Job: hold a plastic wheel on its axle and pass the drive torque between them. Users remove it with a small hex key.

Datum is the mouth of the wheel's socket, z positive outward. The socket is a hexagon 10 mm across flats and 4 mm deep. The axle is 3.96 mm in diameter, ends at z = 7.5, and has a flat 1.5 mm from its centre along the whole length you can use. A 3.2 mm hole in the wheel's rim points at the axle at z = 3, square to the flat; the key comes through it. One corner of the socket's hexagon points toward this hole. Around the collar the wheel is open to 43 mm diameter.

Torque reaches 0.98 N m when the motor stalls; assume that your part carries all of it. Indoor use, handled by pupils. We need 8,000 a year.

The socket asks for a hexagon and the rest can be round, so I start from 10 mm hexagon bar. The first 4 mm keep the bar's flats, with chamfered corners to find the socket. The other 8 mm are turned to 9 mm. Nothing has to be milled.

An M3 screw at z = 3, in line with a corner of the hexagon, bears on the axle's flat. If all the stall torque acts at the edge of its 2.3 mm tip, the force is 980 / 1.15, about 850 N. The thread is 2.5 mm long, from the 4 mm bore to the outside, so it shears at 850 / (π x 3 x 2.5), about 36 MPa. C360 brass carries that, and it turns and taps cleanly.

The outer end covers the axle's tip by 0.5 mm and is chamfered for fingers. The bore has a lead-in at the hexagon's end. Nickel plating keeps the handled surface bright.

CAD program (FreeCAD, mm):

```python
"""Collar."""

import math
import FreeCAD as App
import Part
from FreeCAD import Vector

AXLE_D = 4
COLLAR_D = 9
COLLAR_L = 8
COLLAR_CHAMFER = 0.4
COLLAR_SCREW_Z = 3
KEY_AF = 10
KEY_L = 4


def tan(degrees):
    return math.tan(math.radians(degrees))


def post(d, z0, z1, draft=0):
    """Round boss, d across at z0, that narrows toward z1 (or widens, with a negative draft)."""
    near, far = d / 2, d / 2 - abs(z1 - z0) * tan(draft)
    base, way = Vector(0, 0, z0), Vector(0, 0, z1 - z0)
    if draft:
        return Part.makeCone(near, far, abs(z1 - z0), base, way)
    return Part.makeCylinder(near, abs(z1 - z0), base, way)


def lead_in(d, z, way, size=0.3):
    """A chamfer at the mouth z of a hole that runs up (way 1) or down (way -1)."""
    return post(d + 2 * size, z, z + way * 2 * size, 45)


def hexagon(af, z0, z1):
    r = af / 2 / math.cos(math.radians(30))
    angles = [math.radians(60 * i) for i in range(6)]
    points = [Vector(r * math.cos(a), r * math.sin(a), z0) for a in angles]
    face = Part.Face(Part.makePolygon(points + points[:1]))
    return face.extrude(Vector(0, 0, z1 - z0))


key = hexagon(KEY_AF, -KEY_L, 0)
# Turned so that the seam of the cone lies at a flat, not at a corner
cone = post(KEY_AF, -KEY_L, 0, draft=-45).rotated(Vector(0, 0, 0), Vector(0, 0, 1), 30)
key = key.common(cone)

collar = post(COLLAR_D, 0, COLLAR_L)
top = [e for e in collar.Edges if e.CenterOfMass.z > COLLAR_L - 0.01]
collar = collar.makeChamfer(COLLAR_CHAMFER, top)
collar = collar.fuse(key).removeSplitter()

collar = collar.cut(post(AXLE_D, -KEY_L, COLLAR_L))
collar = collar.cut(lead_in(AXLE_D, -KEY_L, 1))
screw = Part.makeCylinder(3 / 2, COLLAR_D, Vector(0, 0, COLLAR_SCREW_Z), Vector(1, 0, 0))  # M3
collar = collar.cut(screw)

result = collar
Part.show(result)
```
